This shaft takes the output of a worm gearbox to a positioner's table gear; 200 a year. Heights are from the middle of the gearbox's hollow hub, which is 25 mm in bore, reaches 56 mm each way and takes a key 8 × 7 × 90 mm sunk 4 mm in the shaft. The table gear has 66 teeth of module 2.5 and 20 degrees, 28 mm wide, from 72.9 to 100.9 mm up, with its axis 106.25 mm away. The shaft is put in from above through an 80 mm hole and has no bearing beyond the gearbox. The tooth force is 4 kN in normal work and 7.8 kN at the drive's torque limit, with 190 Nm in the shaft. The whole drive tilts through 135 degrees, so the shaft can hang upside down and must not slide out.

The centre distance gives 19 teeth. Their tip diameter is 52.5 mm. They stay above the 80 mm hole, so teeth and shaft can be one piece of C45, turned, hobbed, hardened and ground. The teeth are 32 mm wide, 2 mm more than the gear at each end.

With no outer bearing, the overhang has to be short. The teeth start 14.9 mm above the hub. At the torque limit, 7.8 kN along the tooth circle is 8.3 kN in all. Over 30.9 mm that puts 255 Nm, or 167 MPa, into the 25 mm section at the hub's mouth; with the torque it is about 200 MPa. That leaves out the corner under the neck, which lies just there. With only the 0.2 mm radius that a grinding wheel leaves, it would raise the bending stress about 3.9 times: the 86 MPa of normal work would become some 335 MPa, reversed at every turn, against about 300 MPa that C45 stands, and the shaft could crack there. So this corner has a 1 mm radius, sunk 1 mm into the shoulder's face as a round groove, which keeps clear of the hub; the factor is then about 2.2 and the stress about 190 MPa. The groove is turned after the seat is ground, so that no step is left between them.

A 36 mm neck forms a shoulder on the hub. Outside the groove, which is 2 mm wide, a ring 3 mm wide bears on the hub; a 32 mm neck would leave only 1 mm. The lower end stops 1 mm inside the hub and has a blind M10 thread, so a washer and screw pull the shoulder tight and hold the shaft in when it hangs over.

CAD program (CadQuery, mm):

```python
"""Turn pinion."""

from math import acos, cos, degrees, pi, radians, sin, tan
import cadquery as cq

FACE_Z = 641
PLATE = 12.7
PITCH = {3: 0.5, 4: 0.7, 5: 0.8, 6: 1, 8: 1.25, 10: 1.5, 12: 1.75}
CORE = {3: 2.5, 4: 3.3, 5: 4.2, 6: 5, 8: 6.8, 10: 8.5, 12: 10.2}
LEAD_IN = 0.5
JOURNAL = 25
TURN_NECK_D, GROOVE_R = 36, 1  # the groove rounds the corner between seat and shoulder
CRADLE_TOP = 586
CRADLE_UNDER = CRADLE_TOP - PLATE
MAIN_FACE = 51.5
MAIN_HUB = 56
KEY_W, KEY_H, KEY_L, KEY_SEAT = 8, 7, 90, 4  # DIN 6885 A
TABLE_T = 22
TABLE_Z = FACE_Z - TABLE_T
ROLLER_T = 19
SPINDLE_T = 12
CUP_SPAN = 22
UPPER_Z = TABLE_Z - SPINDLE_T - 1 - ROLLER_T
LOWER_Z = UPPER_Z - CUP_SPAN
TURN_MODULE = 2.5
TURN_TEETH = 19
TURN_BACKLASH = 0.1
TURN_ROOT_R = 1.25
TURN_D = TURN_MODULE * (TURN_TEETH + 2)
GEAR_W = 28
GEAR_L = 44
TURN_W = 32
GEAR_Z = LOWER_Z - ROLLER_T - GEAR_L
TEETH_Z = GEAR_Z + GEAR_L - 1 - GEAR_W / 2
GEAR_POST_L = 70
POST_SEAT = 2.5
GEAR_POST_Z = CRADLE_UNDER + POST_SEAT - GEAR_POST_L
GEAR_PLATE_Z = GEAR_POST_Z + POST_SEAT - PLATE
TURN_Z = GEAR_PLATE_Z - MAIN_FACE
END_THREAD = 21


def polar(r, angle):
    return r * cos(radians(angle)), r * sin(radians(angle))


def tooth_gap(module, teeth, backlash, root_r, z, width):
    """The gap between two involute teeth of 20 degrees, centred on +x, from height z up."""
    pitch = module * teeth / 2
    base, root, tip = pitch * cos(radians(20)), pitch - 1.25 * module, pitch + module + 0.5
    involute = lambda r: tan(acos(base / r)) - acos(base / r)
    half = lambda r: degrees(pi / 2 / teeth + backlash / 2 / pitch - involute(pitch) + involute(r))
    radii = [base + (tip - base) * (k / 6) ** 1.5 for k in range(7)]
    lower, upper = ([polar(r, side * half(r)) for r in radii] for side in (-1, 1))
    return (
        cq.Workplane("XY", origin=(0, 0, z))
        .moveTo(*polar(root, -half(base)))
        .lineTo(*lower[0])
        .spline(lower[1:], includeCurrent=True)
        .lineTo(*upper[-1])
        .spline(upper[-2::-1], includeCurrent=True)
        .lineTo(*polar(root, half(base)))
        .threePointArc((root, 0), polar(root, -half(base)))
        .close()
        .extrude(width)
        .edges("|Z")
        .edges("<X")
        .fillet(root_r)
    )


CENTRE_D = 6  # 60 degree centre holes

TURN_FROM = TEETH_Z - TURN_W / 2 - TURN_Z


def turn_pinion_blank():
    """Drawn in (radius, height); z = 0 is the middle of the reducer's hub. The seat ends in a round groove in the shoulder's face."""
    c, seat, neck, tip, start, end = LEAD_IN, (JOURNAL - 0.01) / 2, TURN_NECK_D / 2, TURN_D / 2, 1 - MAIN_HUB, TURN_FROM + TURN_W
    face = seat + 2 * GROOVE_R
    centre_depth = CENTRE_D / 2 / tan(radians(30))
    return (
        cq.Workplane("XZ")
        .moveTo(0, start)
        .lineTo(seat - 1, start)
        .lineTo(seat, start + 1)
        .lineTo(seat, MAIN_HUB)
        .threePointArc((seat + GROOVE_R, MAIN_HUB + GROOVE_R), (face, MAIN_HUB))
        .lineTo(neck - c, MAIN_HUB)
        .lineTo(neck, MAIN_HUB + c)
        .lineTo(neck, TURN_FROM)
        .lineTo(tip - 1, TURN_FROM)
        .lineTo(tip, TURN_FROM + 1)
        .lineTo(tip, end - 1)
        .lineTo(tip - 1, end)
        .lineTo(CENTRE_D / 2, end)
        .lineTo(0, end - centre_depth)
        .close()
        .revolve(360, (0, 0, 0), (0, 1, 0))
    )


gap = tooth_gap(TURN_MODULE, TURN_TEETH, TURN_BACKLASH, TURN_ROOT_R, TURN_FROM, TURN_W).val()
gaps = (
    cq.Workplane("XY")
    .polarArray(0, 180 / TURN_TEETH, 360, TURN_TEETH)
    .eachpoint(lambda loc: gap.moved(loc), True)
)

# a round-ended key seat on the +x side
key_seat = (
    cq.Workplane("YZ")
    .workplane(offset=JOURNAL / 2 - KEY_SEAT)
    .slot2D(KEY_L, KEY_W, 90)
    .extrude(KEY_H)
)

# the tapped hole is drilled three pitches deeper than its thread
result = (
    turn_pinion_blank()
    .faces("<Z")
    .workplane()
    .cboreHole(CORE[10], 10, END_THREAD, END_THREAD + 3 * PITCH[10])
    .cut(gaps)
    .cut(key_seat)
)
```
